- Diagonal strut between the foot and the post of a gantry frame, leaning 30° from vertical.
- Both ends sit between the cheeks of U-shaped brackets, 40.3 mm apart inside.
- M6 bolts cross it on its centre line at 0 and 22 mm (lower bracket) and at 733 and 757 mm (upper bracket), measured from the lowest bolt.
- Screw heads in the lower bracket limit how far it may run past the lowest bolt: 16 mm.
- The upper end stands in the open, about 840 mm above the floor. It should show no corner pointing upward, and takes a plastic cap with a barbed peg for a 6.8 mm hole.
- Push or pull: 350 N.
- The rest of the frame is 40 mm slotted aluminium profile, held in stock; 400 struts a year.

The brackets ask for a 40 mm width, and the frame's stock profile has exactly that, so the strut is another saw cut from the same 6063 bar. Strength does not decide the section: over 757 mm between the outer bolts it buckles only above 100 kN, against 350 N.

The lower end is cut square, 14 mm past the lowest bolt, which keeps it off the screw heads. The upper end is mitred at 30°, so it lies level when the brace leans and no corner points up. The mitre crosses the centre line 795 mm from the lower end. The profile's 6.8 mm core takes the cap's peg as it is.

Four 6.6 mm holes run straight through. They pass through the 8.2 mm slot mouths without cutting the lips, so the cheeks still bear on whole faces.

The part in CadQuery (millimetres):

```python
"""Brace. z = 0 is its square lower end; the lowest bolt is at z = 14."""

import cadquery as cq

PROFILE, PROFILE_CORE, PROFILE_VOID, PROFILE_VOID_PITCH = 40, 6.8, 6, 30  # 40 x 40, slot 8
HALF = PROFILE / 2
SLOT, SLOT_LIP, SLOT_ROOM, SLOT_DEPTH, SLOT_FLOOR = 8.2, 4.3, 20.4, 12.5, 11.2
BRACE_LENGTH = 795
BRACE_ANGLE = 30
BRACE_BOLTS_LOW, BRACE_BOLTS_HIGH = (14, 36), (BRACE_LENGTH - 48, BRACE_LENGTH - 24)
CLEARANCE = {3: 3.4, 4: 4.5, 5: 5.5, 6: 6.6, 8: 9}


def mirrored(half):
    """The whole outline from its half on +x."""
    return [*half, *((-x, y) for x, y in reversed(half))]


def frame_profile(length):
    lip, floor = HALF - SLOT_LIP, HALF - SLOT_DEPTH
    shoulder = floor + (SLOT_ROOM - SLOT_FLOOR) / 2
    slot = (
        cq.Workplane("XY")
        .polyline(mirrored([(SLOT_FLOOR / 2, floor), (SLOT_ROOM / 2, shoulder),
                            (SLOT_ROOM / 2, lip), (SLOT / 2, lip), (SLOT / 2, HALF - 0.6), (SLOT / 2 + 1.2, HALF + 0.6)]))
        .close()
        .extrude(length)
    )
    slot = slot.edges("|Z").filter(lambda e: e.Center().y < shoulder + 0.1).fillet(1)
    slot = (
        slot.edges("|Z")
        .filter(lambda e: abs(e.Center().y - lip) < 0.1 and abs(e.Center().x) > SLOT_ROOM / 2 - 0.1)
        .fillet(0.6)
    )
    voids = (
        cq.Workplane("XY")
        .rarray(PROFILE_VOID_PITCH, PROFILE_VOID_PITCH, 2, 2)
        .rect(PROFILE_VOID, PROFILE_VOID)
        .extrude(length)
        .edges("|Z")
        .fillet(1)
    )
    profile = (
        cq.Workplane("XY")
        .rect(PROFILE, PROFILE)
        .extrude(length)
        .edges("|Z")
        .fillet(2)
        .faces(">Z")
        .workplane(origin=(0, 0, length))
        .hole(PROFILE_CORE)
        .cut(voids)
    )
    for angle in (0, 90, 180, 270):
        profile = profile.cut(slot.rotate((0, 0, 0), (0, 0, 1), angle))
    return profile


def above_mitre(z):
    """What lies above the level top of a brace, in the brace's own coordinates."""
    return (
        cq.Workplane("XY")
        .transformed(offset=(0, 0, z), rotate=(0, -BRACE_ANGLE, 0))
        .rect(2 * PROFILE, 2 * PROFILE)
        .extrude(PROFILE)
    )


bolts = (
    cq.Workplane("XZ", origin=(0, HALF, 0))
    .pushPoints([(0, z) for z in BRACE_BOLTS_LOW + BRACE_BOLTS_HIGH])
    .circle(CLEARANCE[6] / 2)
    .extrude(PROFILE)
)

result = frame_profile(BRACE_LENGTH + HALF).cut(above_mitre(BRACE_LENGTH)).cut(bolts)
```
